Four of these hold the pallet rails off the sides of a machine's plinth, two to a side: 1200 a year, one part for all places.

The plinth's side face is x = 0, with x outward. Take y = 0 at the bracket's middle, y to the rear, and z = 0 at the height of all fixings.

The plinth has M8 threads at y = -30 and -100. The rail's back face is at x = 129 mm and carries M8 studs at y = 30 and 100 that point toward the plinth. The rail is a channel, open toward the plinth, and the flat part of its back is 66 mm high.

At the front places a sensor lead leaves the plinth through a 22 mm hole at y = -65, lined with a snap-in bush; keep it free. The bush is pushed in from outside after the bracket is on: its body, 22 mm across, reaches through both, and its 30 mm flange rests on the bracket.

The rail takes sideways knocks from pallets. A fitter needs a spanner on every fixing.

The two rows of fixings lie on opposite sides of y = 0, which suggests a Z. One leg runs forward on the plinth, a web crosses the 129 mm gap, and the other leg runs to the rear against the rail. Neither leg then stands in front of the other's screws or nuts.

It is laser cut from 5 mm S235 and folded twice to a 5 mm inner radius. The legs reach 120 mm from the web's middle, 20 mm past the last hole. At 62 mm high the bracket lies on the flat of the rail, clear of its bends.

The screw holes are 9 mm for M8. A 24 mm hole at y = -65 passes the lead and the body of its bush, and leaves the flange a seat all round. I cut it in all four, and the shape is the same above and below the fixings, so one part serves front, rear, left and right. The finish is powder coat.

The model, in build123d:

```python
"""Guide bracket. x is measured from the machine's middle, so the plinth's side face lies at x = 412; y and z are as in the brief."""

from build123d import *

CLEAR = {2: 2.4, 3: 3.4, 4: 4.5, 5: 5.5, 6: 6.6, 8: 9, 10: 11, 12: 13.5, 16: 17.5}
PLINTH_X = 392
SIDE_T = 20
GUIDE_X = 545
GUIDE_T = 4
BRACKET_YS, BRACKET_H, BRACKET_LEG, BRACKET_T = (260, 900), 62, 120, 5
BRACKET_SCREWS = (30, 100)
SENSOR_LEAD_Y = 195
SENSOR_HOLE = 22


class Bore(BasePartObject):
    """A plain hole from z = 0 into -z."""

    def __init__(self, d, depth):
        super().__init__(Solid.make_cylinder(d / 2, depth, Plane.XY.offset(-depth)), mode=Mode.SUBTRACT)


def bent_strip(points, t):
    """The section of a strip along a middle line, bent to an inner radius of its thickness."""
    with BuildSketch() as strip:
        with BuildLine():
            FilletPolyline(*points, radius=1.5 * t)
        trace(line_width=t)
    return strip.sketch


near, far = PLINTH_X + SIDE_T + BRACKET_T / 2, GUIDE_X - GUIDE_T - BRACKET_T / 2
with BuildPart() as bracket:
    extrude(bent_strip([(near, -BRACKET_LEG), (near, 0), (far, 0), (far, BRACKET_LEG)], BRACKET_T), BRACKET_H / 2, both=True)
    for x, d, ys in ((near, CLEAR[8], [-s for s in BRACKET_SCREWS]), (near, SENSOR_HOLE + 2, [SENSOR_LEAD_Y - BRACKET_YS[0]]), (far, CLEAR[8], BRACKET_SCREWS)):
        with Locations(*[Pos(x + BRACKET_T / 2, y, 0) * Rot(0, 90, 0) for y in ys]):
            Bore(d, BRACKET_T)

result = bracket.part
```
